Front face for a drone's four-sensor camera head; 60 a year. Origin: centre of the joint with the shell; x right and y up, seen from in front; z ahead, mm.

- Shell: 52 × 46 outside, room 45.2 × 43.6. A sensor plate, 42.2 × 40.6, z −1.5 to 0, has 24 mm wide tongues at top and bottom, which reach out through the shell's rim.
- Lens barrels: wide 12 across at (−13, 8.7); tele 14 at (9.2, 8.7); thermal 13 at (−13, −8.7); rangefinder, one upright oblong 7.6 × 15.2 about (8.7, −8.7), with its two lenses at (8.7, −4.9) and (8.7, −12.5). They end at z 6.7, the thermal at 5.2.
- Panes, 1 thick: 16 round for wide and rangefinder; 23 × 15 at (8.2, 8.7) for tele; 12 round for thermal.
- M2 screws from behind at (−2.4, ±15).

Barrels mustn't be touched, or the sensors lose their common aim. The head tilts, so keep it light. Rain.

Four different pockets, stepped from both sides, would take many milling cuts. Sintered PA12 gives them in one piece and is light.

The face stands 9 mm ahead of the joint and tapers from 52 × 46 to 49 × 39. Behind, a 1.1 mm lip enters the shell's room by 1.5 mm and centres the part; it is interrupted for the plate's tongues.

Each barrel has a room 1.2 mm wider than itself, which is 0.6 mm a side. The face can sit 0.2 mm off the sensor plate's middle, a barrel 0.05 mm off its hole's, and sintering can err by some 0.2 mm. That makes 0.45 mm, so with 0.3 mm a side a barrel could be touched; 0.6 mm keeps it 0.15 mm clear. The rooms of wide, tele and rangefinder end in a 1 mm ledge that carries the pane, flush with the face and 1.3 mm ahead of the lens. The thermal pane is sunk 1.5 mm, since its lens ends further back, and its opening flares to 16 mm to keep the view clear.

Two bosses, 5.6 mm across, take M2 inserts for the screws from behind, so no screw shows in front.

The panes are glued in all round. The plate's tongues break the rim of the joint with the shell, so rain would creep in there if it were left dry. A 1 mm bead of neutral-curing silicone is laid under and beside the tongues as the plate is set in, and another along the rim and over the tongues as the face is screwed on. What is squeezed out is wiped off flush, since the head turns only 0.5 mm clear of its yoke. To open the head, the silicone has to be cut, and laid anew afterwards.

CAD program (CadQuery, mm):

```python
"""Camera bezel. The head's face: four windows in front, and behind them rooms in which the lenses stand free.
The program's origin lies on the head's pitch axis, 11 mm behind the joint with the shell; -y points ahead, and z up."""

import cadquery as cq

PRINT_BOND = 0.3
TILT_SEAT = 1.4
HEAD_W = 52
PITCH_SUNK = 2
HEAD_ROWS = [(20, 49, 39), (11, HEAD_W, 46)]
HEAD_FACE, HEAD_SPLIT, HEAD_WALL, BEZEL_T = HEAD_ROWS[0][0], HEAD_ROWS[1][0], 1.2, 5
HEAD_POCKET = (2 * (HEAD_W / 2 - PITCH_SUNK - TILT_SEAT), HEAD_ROWS[1][2] - 2 * HEAD_WALL, 5.5)
WIDE_AT, ZOOM_AT, THERMAL_AT, RANGER_AT = (-13, 8.7), (9.2, 8.7), (-13, -8.7), (8.7, -8.7)
PORT_D, PANE, PANE_AT, PANE_T, THERMAL_PANE_D, RANGER_PITCH = 16, (23, 15), (8.2, 8.7), 1, 12, 7.6
WIDE_D = 12
ZOOM_D = 14
THERMAL_D = 13
RANGER_D = 7.6
BARREL_PLAY = 0.6  # free all round each lens barrel, as play and sintering can take up 0.45
SENSOR_PLATE_T = 1.5
SENSOR_TONGUE = 24
BEZEL_SCREWS = [(-2.4, 15), (-2.4, -15)]


def ahead(height):
    """A workplane that looks ahead, at a height in front of the pitch axis."""
    return cq.Workplane("XZ", origin=(0, -height, 0))


def bosses(spots, d, low, high):
    return ahead(low).pushPoints(spots).circle(d / 2).extrude(high - low)


def blend(low, low_sketch, high, high_sketch):
    """Lofts straight from one sketch to the next."""
    raised = high_sketch.moved(cq.Location(cq.Vector(0, 0, high - low)))
    return ahead(low).placeSketch(low_sketch, raised).loft(ruled=True)


def centred(width, height, radius):
    return cq.Sketch().rect(width, height).vertices().fillet(radius)


def head_section(row):
    """A rounded section whose sides bulge at mid height."""
    side, top = HEAD_ROWS[row][1] / 2, HEAD_ROWS[row][2] / 2
    half = [(side - 2.4, -top), (side, -top / 3), (side, top / 3), (side - 2.4, top)]
    corners = half + [(-x, y) for x, y in half[::-1]]
    return (
        cq.Sketch()
        .polygon(corners + corners[:1])
        .vertices("<Y or >Y")
        .fillet(6.5)
        .reset()
        .vertices("<X or >X")
        .fillet(14)
        .reset()
    )


def head_pocket(inset):
    width, height, radius = HEAD_POCKET
    return centred(width - 2 * inset, height - 2 * inset, radius - inset)


pane, lip = HEAD_FACE - PANE_T, HEAD_SPLIT - SENSOR_PLATE_T
lenses = [(RANGER_AT[0], RANGER_AT[1] + k * RANGER_PITCH / 2) for k in (1, -1)]

thermal_r = (THERMAL_PANE_D + PRINT_BOND) / 2
thermal_port = (
    cq.Workplane("XY", origin=(THERMAL_AT[0], 0, THERMAL_AT[1]))
    .polyline([
        (0, -HEAD_FACE),
        (PORT_D / 2, -HEAD_FACE),
        (thermal_r, -(pane - 0.5)),
        (thermal_r, -(pane - 1.5)),
        (0, -(pane - 1.5)),
    ])
    .close()
    .revolve(360, (0, 0, 0), (0, 1, 0))
)

barrel_w = RANGER_D + 2 * BARREL_PLAY
ranger_room = (
    ahead(HEAD_SPLIT)
    .center(*RANGER_AT)
    .slot2D(RANGER_PITCH + barrel_w, barrel_w, 90)
    .extrude(pane - 1 - HEAD_SPLIT)
)

bezel = (
    blend(HEAD_SPLIT, head_section(1), HEAD_FACE, head_section(0))
    .union(ahead(lip).placeSketch(head_pocket(0.2)).extrude(HEAD_SPLIT - lip))
    .cut(ahead(lip).rect(SENSOR_TONGUE + 1, HEAD_W).extrude(HEAD_SPLIT - lip))
    .cut(ahead(lip).placeSketch(head_pocket(1.3)).extrude(HEAD_SPLIT + 2 - lip))
    .cut(blend(HEAD_SPLIT + 2, head_pocket(1.3), HEAD_FACE - BEZEL_T, head_pocket(2)))
    .union(bosses(BEZEL_SCREWS, 5.6, HEAD_SPLIT, HEAD_FACE - BEZEL_T))
    .cut(bosses(BEZEL_SCREWS, 3, HEAD_SPLIT, HEAD_SPLIT + 4))
    .cut(bosses([WIDE_AT, RANGER_AT], PORT_D + PRINT_BOND, pane, HEAD_FACE))
    .cut(
        ahead(pane)
        .center(*PANE_AT)
        .placeSketch(centred(PANE[0] + PRINT_BOND, PANE[1] + PRINT_BOND, 2))
        .extrude(PANE_T)
    )
    .cut(thermal_port)
    .cut(bosses(lenses, RANGER_D - 1.2, HEAD_SPLIT, HEAD_FACE))
    .cut(ranger_room)
)
for at, barrel, room in ((WIDE_AT, WIDE_D, pane - 1), (ZOOM_AT, ZOOM_D, pane - 1), (THERMAL_AT, THERMAL_D, pane - 2.5)):
    bezel = bezel.cut(bosses([at], barrel - 2, HEAD_SPLIT, HEAD_FACE))
    bezel = bezel.cut(bosses([at], barrel + 2 * BARREL_PLAY, HEAD_SPLIT, room))

result = bezel
```
